A spraying drone has a fused distribution board in its nose, on the pack's 75.6 V and up to 31 A. It needs an enclosure against spray and rinse water.

Datum: the centre of the mounting plate's area under it; z up.

- The board is 80 x 66 mm, with M3 screws at x ±35.5, y ±28.5 that also hold the enclosure to the plate. Its underside needs 5 mm of air.
- A flat lid, 88 mm square, has M3 clearance holes at x ±40, y ±40. Tapping screws 2.9 x 9.5 hold it.
- Under it goes a foam gasket, 5 mm wide and 3 mm thick, to be squeezed to 2 mm.
- Nine leads leave toward +y through one foam block, 62.6 mm wide, 12.4 mm high and 5 mm thick when free. They must lift out with the board.
- Room: 92 mm in x, 60 mm in height.
- A fault must not set it alight.
- One per drone, 300 a year.

An enclosure round fuses and 75 V should be an insulator that puts itself out, hence flame-retardant polycarbonate. Moulding gives walls, bosses and seal seats in one piece.

It is an open box, 88 mm square and 35 mm high, with 2 mm walls and 1° of draft. The corners are cut off by 12 mm, so the lid's screws stand outside the gasket and no thread leads inside. Each screw sits in an ear whose post rises 2 mm above the rim. The lid stops on these posts, which sets the gasket's squeeze.

Four bosses hold the board 7 mm above the plate, 5 mm above the floor. Their holes go right through, so the board's screws clamp the case as well.

The leads' notch is open at the top. Leads and foam block are laid in from above, and the lid's gasket closes on them. The notch, 62 x 12 mm, squeezes the block a little, but has no lip to keep it from sliding out along the leads, so the block is glued in. It is cut open from its top to each lead, so that the leads still lift out with the board. A small housing outside the wall supports the block's full 5 mm.

The model, in CadQuery:

```python
"""Hub case. Keeps spray and wash water off the hub board. It is bedded on silicone, and the board's screws go through it into the belly plate."""

import math
import cadquery as cq

HUB_CASE_W = 88
HUB_CASE_H = 35
HUB_CASE_WALL = 2
HUB_CASE_CORNER = 12
HUB_LID_SCREW = 40
HUB_GASKET_GAP = 2
HUB_BOARD_Z = 7
HUB_BOARD_HOLES = [(x, y) for x in (-35.5, 35.5) for y in (-28.5, 28.5)]
ENTRY_W = 62
ENTRY_H = 12
ENTRY_T = 5
CLEARANCE = {3: 3.4, 4: 4.5, 5: 5.5, 6: 6.6}


def hub_case_plan(inset=0):
    """Its corners are cut off, so that the lid's screws stand outside the gasket."""
    w = HUB_CASE_W / 2 - inset
    flat, r = HUB_CASE_W / 2 - HUB_CASE_CORNER - inset * math.tan(math.radians(22.5)), max(4 - inset, 1)
    half = [(flat, -w), (w, -flat), (w, flat), (flat, w)]
    points = half + [(-x, y) for x, y in reversed(half)]
    return cq.Sketch().polygon(points + points[:1]).vertices().fillet(r)


ENTRY_Y = HUB_CASE_W / 2 - HUB_CASE_WALL
HUB_LID_Z = HUB_CASE_H + HUB_GASKET_GAP

t, h, boss = HUB_CASE_WALL, HUB_CASE_H, 6.4
top = cq.Workplane("XY", origin=(0, 0, h))

ears = (
    top.polarArray(HUB_LID_SCREW * math.sqrt(2) - 3, 45, 360, 4)
    .slot2D(6 + boss, boss)
    .extrude(-8, taper=1)
)
entry = (
    cq.Workplane("XY", origin=(0, ENTRY_Y + (ENTRY_T - t) / 2, h))
    .placeSketch(cq.Sketch().rect(ENTRY_W + 2 * t, ENTRY_T + t).vertices().fillet(1))
    .extrude(-(ENTRY_H + t), taper=1)
)
cavity = top.placeSketch(hub_case_plan(t)).extrude(-(h - t), taper=1)
entry_opening = (
    cq.Workplane("XY", origin=(0, ENTRY_Y + ENTRY_T / 2, h))
    .rect(ENTRY_W, ENTRY_T + 6)
    .extrude(-ENTRY_H, taper=1)
)
case = (
    top.placeSketch(hub_case_plan())
    .extrude(-h, taper=1)
    .union(ears)
    .union(entry)
    .cut(cavity)
    .cut(entry_opening)
)

board_posts = (
    cq.Workplane("XY", origin=(0, 0, t))
    .pushPoints(HUB_BOARD_HOLES)
    .circle(7 / 2)
    .extrude(HUB_BOARD_Z - t, taper=1)
)
board_holes = (
    cq.Workplane("XY", origin=(0, 0, HUB_BOARD_Z))
    .pushPoints(HUB_BOARD_HOLES)
    .circle((CLEARANCE[3] + 0.2) / 2)
    .extrude(-HUB_BOARD_Z, taper=1)
)
case = case.union(board_posts).cut(board_holes)

lid_posts = (
    top.rarray(2 * HUB_LID_SCREW, 2 * HUB_LID_SCREW, 2, 2)
    .circle((boss - 1) / 2)
    .extrude(HUB_GASKET_GAP)
)
lid_holes = (
    cq.Workplane("XY", origin=(0, 0, HUB_LID_Z))
    .rarray(2 * HUB_LID_SCREW, 2 * HUB_LID_SCREW, 2, 2)
    .circle(2.5 / 2)
    .extrude(-(HUB_GASKET_GAP + 8), taper=0.6)
)
case = case.union(lid_posts).cut(lid_holes)

result = case
```
